The socket locates a prefocused flashlight lamp in its reflector and carries its 0.5 A. Measure from the face where the lamp's flange stops: z = 0, forward positive.

- Lamp, inserted from behind: flange 13.5 × 0.5 mm, bulb up to 11.3 mm.
- Clamping plug, from behind: M15 × 1 thread from z = -8.5 to -3, then a 13 mm nose that presses on the flange.
- Reflector: 0.4 mm brass floor with a 13 mm hole, rear face at z = 2.96, flat over 16.5 mm and rising forward beyond. The socket is fixed to it permanently, and no loose fastener may show in the beam.
- A sprung strip rubs on the outside at 9 mm radius, z = -2.7, with about 1 N, each time the unit is screwed in or out.

250,000 a year are needed. Bulbs are changed by hand.

Current, a fine thread and a rubbed outside make this a metal piece: brass turned from tube, nickel plated.

The outside is 18 mm, where the strip expects it, with a 0.3 mm chamfer at the rear edge to lift the strip. Inside, from behind, come 5.5 mm of M15 × 1 thread and a 14 mm bore that centres the flange with 0.25 mm a side. The bore ends in the seat. The throat is 11.7 mm: the bulb passes with 0.2 mm a side, and the flange keeps a 0.9 mm wide ring to stop on. The wall outside the thread is 1.5 mm.

The front face meets the reflector at z = 2.96, which fixes the lamp's depth without adjustment. A lip 12.9 mm across, with a 0.6 mm wall, goes through the 13 mm hole and is staked out to 14.2 mm. That fastens the joint without a further piece. The joint carries no current: this enters from the lamp's flange at the seat and leaves by the strip on the outside.

The part in FreeCAD (millimetres):

```python
"""Lamp socket."""

import FreeCAD as App
import Part
from FreeCAD import Vector

SHELL = 0.5
BARREL_AT = 8.5
RIBS = 46
RIB_FROM = 12.2
RIB_PITCH = 2.55
RIB_TO = RIB_FROM + RIBS * RIB_PITCH
HEAD_AT = BARREL_AT + RIB_TO
HEAD_L = 34.4
BEZEL_AT = HEAD_AT + HEAD_L
BEZEL_L = 16.6
LENS_T = 2
GASKET_T = 2
GASKET_SQUEEZE = 0.4
MIRROR_T = 0.4
FOCAL = 6
MOUTH_R = 20.5
FLOOR_R = 8.5
MIRROR_FLOOR, MIRROR_RIM = FLOOR_R**2 / (4 * FOCAL), MOUTH_R**2 / (4 * FOCAL)
LENS_AT = BEZEL_AT + BEZEL_L - SHELL - GASKET_T + GASKET_SQUEEZE - LENS_T
VERTEX_AT = LENS_AT - MIRROR_RIM
LIGHT_CENTRE = 6.35
SEAT_AT = VERTEX_AT + FOCAL - LIGHT_CENTRE  # the filament lies in the focus
SOCKET_D, SOCKET_L, SOCKET_BORE, THROAT_D, LEAD = 18, 8, 14, 11.7, 0.3  # centres and stops the P13.5s flange
LIP_D, LIP_SET_D, LIP_SET_H = 12.9, 14.2, 0.5
SOCKET_TOP = VERTEX_AT + MIRROR_FLOOR - MIRROR_T - SEAT_AT
LIP_L = MIRROR_T + LIP_SET_H * (LIP_SET_D**2 - THROAT_D**2) / (LIP_D**2 - THROAT_D**2)  # before it is staked
PLUG_D = 15
PLUG_THREAD_L = 5.5
staked = True

bottom = Vector(0, 0, -SOCKET_L)

socket = Part.makeCylinder(SOCKET_D / 2, SOCKET_L + SOCKET_TOP, bottom)
bottom_edge = min(socket.Edges, key=lambda e: e.CenterOfMass.z)
socket = socket.makeChamfer(LEAD, [bottom_edge])

lip = Part.makeCylinder(LIP_D / 2, MIRROR_T if staked else LIP_L, Vector(0, 0, SOCKET_TOP))
socket = socket.fuse(lip)
if staked:
    lip_set = Part.makeCylinder(LIP_SET_D / 2, LIP_SET_H, Vector(0, 0, SOCKET_TOP + MIRROR_T))
    top_edge = max(lip_set.Edges, key=lambda e: e.CenterOfMass.z)
    socket = socket.fuse(lip_set.makeFillet(LEAD, [top_edge]))

socket = socket.cut(Part.makeCylinder(THROAT_D / 2, 2 * SOCKET_L, bottom))
socket = socket.cut(Part.makeCylinder(SOCKET_BORE / 2, SOCKET_L, bottom))
socket = socket.cut(Part.makeCylinder(PLUG_D / 2, PLUG_THREAD_L, bottom))  # M15 x 1

result = socket.removeSplitter()
Part.show(result)
```
